A gas-charged cylinder helps a robot's link arm to carry its load. Design the eye that joins the piston rod to the link arm's pin.

- Bearing: a double-row cylindrical roller bearing, 40 × 68 × 38 mm, sits in the eye. Its centre is the datum.
- Rod: 36 mm across, with an M24 thread 34 mm long. Its shoulder stops 80 mm from the datum, and the rod points at the bearing's centre.
- The eye swings between two ears 46 mm apart.
- Pull: 40 kN after a fast move, 48 kN if the arm hits its stop. The load repeats at every cycle.
- Yearly need: 300.

The pull runs straight from thread to bearing, so a flat eye does the job: flame-cut from ground C45 plate with 3 mm to spare at the foot, then faced there, tapped and bored. The foot is faced because the rod's shoulder is tightened against it, and a flame-cut edge is neither flat nor square enough. A forging would need dies for a shape that one cut gives.

The plate is 40 mm thick, which covers the 38 mm bearing and leaves 3 mm to each ear. The head is 100 mm across. Beside the bore that leaves two sections of 16 × 40 mm, and 48 kN over 1,280 mm² is 38 MPa on average, perhaps 150 at the bore's edge. The flanks run as tangents down to a foot 44 mm wide, so the rod's 36 mm shoulder lands fully on it. Round the M24 thread, 44 × 40 mm less the hole leaves about 1,300 mm², or 37 MPa.

The bearing's seat is 0.04 mm under 68 mm, so the outer ring is pressed in and can't creep.

The thread's hole is drilled 46 mm deep, and the drill's point breaks 4 mm into that seat, through an opening of about 16 × 21 mm. The opening lies on the rod's side, and the pull presses the ring against the far side, so the seat still carries the load. But the hole must be drilled and tapped before the seat is bored, and the opening's edge deburred, or a burr will score the ring.

The part in CadQuery (millimetres):

```python
"""Rod eye."""

import math
import cadquery as cq

PITCH = 3
DRILL_POINT = 0.182  # height of a 140 degree point, in diameters
SLIP = 0.04  # comes off the bearing's seat, so that the outer ring is a press fit
LEAD = 0.8  # lead-in chamfer


def polar(r, angle):
    return r * math.cos(math.radians(angle)), r * math.sin(math.radians(angle))


BEARINGS = {"5008": (40, 68, 38)}
EYE_NECK = 80
EYE_WIDE = 40
EYE_OD = 100
ROD_THREAD = 34
EYE_THREAD = 24


def drop(r, half_width, foot_y):
    """A round head, and its tangents down to two foot points."""
    angle = math.atan2(foot_y, half_width) + math.acos(r / math.hypot(half_width, foot_y))
    x, y = polar(r, math.degrees(angle))
    return (
        cq.Workplane("XY")
        .moveTo(-half_width, foot_y)
        .lineTo(half_width, foot_y)
        .lineTo(x, y)
        .threePointArc((0, r), (-x, y))
        .close()
    )


def tapped_hole(size, length, pitch):
    """The tool for a tapped hole that runs up +y from the end of the neck."""
    r, core = size / 2, (size - pitch) / 2
    thread = math.ceil(length + 2 * pitch)
    drilled = thread + 2 * pitch
    return (
        cq.Workplane("XY")
        .polyline([
            (0, -EYE_NECK - 1),
            (r, -EYE_NECK - 1),
            (r, -EYE_NECK + thread),
            (core, -EYE_NECK + thread),
            (core, -EYE_NECK + drilled),
            (0, -EYE_NECK + drilled + 2 * core * DRILL_POINT),
        ])
        .close()
        .revolve(360, (0, 0, 0), (0, 1, 0))
    )


def make_rod_eye():
    seat = BEARINGS["5008"][1] - SLIP
    return (
        drop(EYE_OD / 2, 22, -EYE_NECK)
        .extrude(EYE_WIDE / 2, both=True)
        # the bearing's seat, with its lead-in
        .faces(">Z").workplane(origin=(0, 0, 0))
        .cskHole(seat, seat + 2 * LEAD, 90)
        .cut(tapped_hole(EYE_THREAD, ROD_THREAD, PITCH))
    )


result = make_rod_eye()
```
